- The gear passes a motor's torque to the hollow input of a reducer that rolls a robot's forearm: 12 N m, 36 at peak, about 1,460 rpm.
- Datum: the input's end face; distances run toward the motor.
- Input: 64 mm outside, 36 mm inside, with six M4 threads on a 53 circle.
- Pinion: module 1.5, 30 teeth, on an axis 90 mm away, engaged from 3 to 15 mm.
- A second shaft runs through the middle at another speed. Its ball bearing, 30 × 42 × 7, lies against the input's face from 0 to 7 mm, and this gear has to hold the outer ring.
- From 7 mm on, a 35 mm sleeve surrounds that shaft. At 16 mm a 40 mm hub begins, and at 21 mm the gear on it, 63 mm across its teeth.
- It runs in grease, in a housing bored 166 mm.
- 60 a year.

Centres of 90 mm and a 30-tooth pinion of module 1.5 leave 90 teeth, a 3 to 1 step. At peak the tooth force is 36 / 0.0675 = 530 N, which a 12 mm face carries easily. 16MnCr5 is turned, hobbed and case-hardened, so that the flanks last. The two seats are ground afterwards, since hardening distorts them.

The body is 18 mm long and does three jobs on one axis. A recess of 64 mm, 3 mm deep, centres it on the input. Next comes the bearing's seat, 42 mm across and exactly 7 mm long. A lip with a 39 mm bore closes it, so the bearing is held between lip and input without a circlip. The lip clears the 35 mm sleeve by 2 mm all round.

Six M4 screws sit in counterbores 5 mm deep. The next hub, 1 mm past the gear's face, is 40 mm across and would pass inside the heads, which begin at 46 mm. But its gear follows 6 mm from that face, and standing heads, 4 mm high, would come within 2 mm of it. Sunk, they keep 7 mm.

The part in FreeCAD (millimetres):

```python
"""J4 gear, for the forearm's roll. z = 0 is its face toward the motor, 15 mm from the input's end face, and z runs toward the input.

J4_TEETH and J4_INPUT_X are measured along the forearm, from the robot's elbow axis.
"""

import math
import FreeCAD as App
import Part
from FreeCAD import Vector

Z = Vector(0, 0, 1)
RACE = 0.015  # comes off a bore that takes a ball bearing
CLEAR = {4: 4.5, 5: 5.5, 6: 6.6, 8: 9, 10: 11, 12: 13.5, 20: 22}
SINK_D = {4: 8, 5: 10, 6: 11, 8: 14, 10: 18, 12: 20}
GEAR_RECESS = 3
J4_GEAR = (1.5, 90)  # module, teeth
J4_TEETH = (74, 86)
J4_INPUT_X = 89
J4_INPUT_D = 64
J4_GEAR_SCREWS = (4, 6, 53, 0)  # size, count, circle, start: screws on a bolt circle
TUBE_BEARING = (30, 42, 7)  # bore, outside, width


def polar(radius, angle):
    return Vector(radius * math.cos(math.radians(angle)), radius * math.sin(math.radians(angle)), 0)


def circle(ring):
    size, count, diameter, start = ring
    return [polar(diameter / 2, start + 360 * k / count) for k in range(count)]


def broken(points):
    """A turned profile of (radius, z); a third number chamfers that corner."""
    out = []
    for before, point, after in zip([points[-1], *points], points, [*points[1:], points[0]]):
        for other in (before, after) if len(point) > 2 else (point,):
            share = point[2] / math.dist(point[:2], other[:2]) if len(point) > 2 else 0
            out.append((point[0] + (other[0] - point[0]) * share, point[1] + (other[1] - point[1]) * share))
    return out


def turned(points):
    profile = [Vector(r, 0, z) for r, z in broken(points)]
    return Part.Face(Part.makePolygon([*profile, profile[0]])).revolve(Vector(0, 0, 0), Z, 360)


def tooth_half(count, module, radius, thinned=0.06):
    """Half the angle that an involute tooth of 20 degrees takes at a radius; it is thinned by a share of the module."""
    pitch = module * count / 2
    rolled = [math.acos(min(1, pitch * math.cos(math.radians(20)) / r)) for r in (pitch, radius)]
    return math.degrees((math.pi / 2 - thinned) / count + math.tan(rolled[0]) - rolled[0] - math.tan(rolled[1]) + rolled[1])


def spline(points):
    curve = Part.BSplineCurve()
    curve.interpolate(points)
    return curve.toShape()


def teeth(spur, z0, z1):
    """An involute spur gear with a tooth on +x."""
    module, count = spur
    pitch, tip, root = module * count / 2, tip_r(spur), root_r(spur)
    foot, half = root + 0.38 * module, lambda radius: tooth_half(count, module, radius)
    step, edges = 360 / count, []
    toe = min(half(foot) + math.degrees(0.26 * module / root), 0.47 * step)
    flank = [(root, toe), *[(r, half(r)) for r in (foot, (foot + 2 * pitch) / 3, pitch, (pitch + tip) / 2, tip)]]
    for k in range(count):
        rise, fall = ([polar(r, k * step + side * a) for r, a in flank] for side in (-1, 1))
        edges += [spline(rise), Part.Arc(rise[-1], polar(tip, k * step), fall[-1]).toShape(),
                  spline(fall[::-1]), Part.LineSegment(fall[0], polar(root, (k + 1) * step - toe)).toShape()]
    return Part.Face(Part.Wire(edges)).extrude(Z * (z1 - z0)).translated(Z * z0)


def tip_r(spur):
    module, count = spur
    return module * (count / 2 + 1)


def root_r(spur):
    module, count = spur
    return module * (count / 2 - 1.25)


J4_GEAR_L, J4_GEAR_W = J4_INPUT_X + GEAR_RECESS - J4_TEETH[0], J4_TEETH[1] - J4_TEETH[0]
J4_SEAT_R, J4_BEARING_X = (TUBE_BEARING[1] - RACE) / 2, J4_INPUT_X - TUBE_BEARING[2]  # the drive tube's bearing is shut in between the gear's lip and the reducer's input
J4_HUB_R = 38
J4_HUB = [(19.5, 0, 0.5), (J4_HUB_R, 0), (J4_HUB_R, J4_GEAR_L, 0.5), (J4_INPUT_D / 2, J4_GEAR_L, 0.5),
          (J4_INPUT_D / 2, J4_GEAR_L - GEAR_RECESS), (J4_SEAT_R, J4_GEAR_L - GEAR_RECESS, 0.5), (J4_SEAT_R, J4_BEARING_X - J4_TEETH[0]), (19.5, J4_BEARING_X - J4_TEETH[0])]

# toothed rim around the turned hub
rim = teeth(J4_GEAR, 0, J4_GEAR_W).cut(Part.makeCylinder(J4_HUB_R, J4_GEAR_W))
gear = rim.fuse(turned(J4_HUB)).removeSplitter()

# screws, with their heads sunk into the face toward the motor
size = J4_GEAR_SCREWS[0]
for point in circle(J4_GEAR_SCREWS):
    gear = gear.cut(Part.makeCylinder(SINK_D[size] / 2, 5, point))
    gear = gear.cut(Part.makeCylinder(CLEAR[size] / 2, J4_GEAR_L, point))

result = gear
Part.show(result)
```
